The encoder lead rises square from the flat of a motor's end cover, and this part holds and seals it there. Datum: the flat, on the lead's axis.

- The cover has a 6.4 mm hole for the 6 mm lead, and M2.5 threads 3.9 mm deep, 7.4 mm to either side. The screws are M2.5 x 10 with 5 mm heads.
- A rubber ring, 9 mm outside, 5.6 mm bore and 3 mm high, stands on the flat. To seal, it must be squeezed to 2.4 mm and fill its room.
- On the ring rests a brass eyelet, crimped to the lead: flange 9.4 mm across and 0.35 thick, sleeve 6.8 mm across, 4.2 high overall.
- Another cover ends 7 mm in front of the axis. Height limit: 15 mm.

The lead may be pulled upward with 60 N and bent to any side. Expect 90 C and water jets. 60,000 a year.

One stepped bore does the whole job here, so I mould a block of PBT-GF30 V0, 20.5 x 12 x 9 mm, that parts at its foot. Half its length is 6 mm, which leaves 1 mm to the cover in front.

The bore starts at 9.8 mm for the ring and narrows to 9.6 mm for draft. Its roof is 2.75 mm up: 2.4 for the squeezed ring and 0.35 for the eyelet's flange. The ring has slightly more volume than this room, so it packs against the jacket. A 60 N pull presses the flange on the roof at about 60 / 23 mm² = 2.6 MPa. Above, a 7.1 mm seat takes the sleeve. A 6.4 mm throat follows, and it opens to 7.4 mm at the top so that a bent lead meets no edge.

The screw seats are 6.8 mm up, which leaves 3.2 mm of thread in the cover. Their pockets open to the sides, with about 1 mm of wall toward the bore.

The part in CadQuery (millimetres):

```python
"""Lead clamp."""

import cadquery as cq

DRAFT = 1
LEAD_IN = 0.3
M25_CLEAR = 2.9
CLAMP_L = 12
CLAMP_W = 20.5
CLAMP_H = 9
CLAMP_SCREW_X, CLAMP_SEAT, CLAMP_POCKET_W = 7.4, 6.8, 5.6
ENCODER_LEAD_D, LEAD_HOLE_D = 6, 6.4
CLAMP_THROAT = 7
CLAMP_MOUTH_D = 7.4
SEAL_ROOM_D = 9.6
SEAL_ROOM_H = 2.4
ANCHOR_T = 0.35
ANCHOR_PLAY = 0.1

roof, sleeve = SEAL_ROOM_H + ANCHOR_T, ENCODER_LEAD_D / 2 + ANCHOR_T + 2 * ANCHOR_PLAY

clamp = (
    cq.Workplane("XY")
    .placeSketch(cq.Sketch().rect(CLAMP_W, CLAMP_L).vertices().fillet(1.2))
    .extrude(CLAMP_H, taper=DRAFT)
    .faces(">Z")
    .edges()
    .fillet(0.8)
)

pockets = (
    cq.Workplane("XY", origin=(0, 0, CLAMP_SEAT))
    .rarray(2 * CLAMP_SCREW_X + 6, 1, 2, 1)
    .slot2D(6 + CLAMP_POCKET_W, CLAMP_POCKET_W)
    .extrude(CLAMP_H, taper=-DRAFT)
)

screw_holes = (
    cq.Workplane("XY")
    .rarray(2 * CLAMP_SCREW_X, 1, 2, 1)
    .eachpoint(cq.Solid.makeCone(M25_CLEAR / 2, M25_CLEAR / 2 - 0.07, CLAMP_SEAT))
)

# room for the gland's ring, seat for the anchor, throat and bell mouth
bore = (
    cq.Workplane("XZ")
    .polyline([
        (0, 0),
        (SEAL_ROOM_D / 2 + 0.1, 0),
        (SEAL_ROOM_D / 2, roof),
        (sleeve + LEAD_IN, roof),
        (sleeve + 0.05, roof + LEAD_IN),
        (sleeve, CLAMP_THROAT - 0.4),
        (LEAD_HOLE_D / 2, CLAMP_THROAT),
        (CLAMP_MOUTH_D / 2, CLAMP_H),
        (0, CLAMP_H),
    ])
    .close()
    .revolve(360, (0, 0, 0), (0, 1, 0))
)

result = clamp.cut(pockets).cut(screw_holes).cut(bore)
```
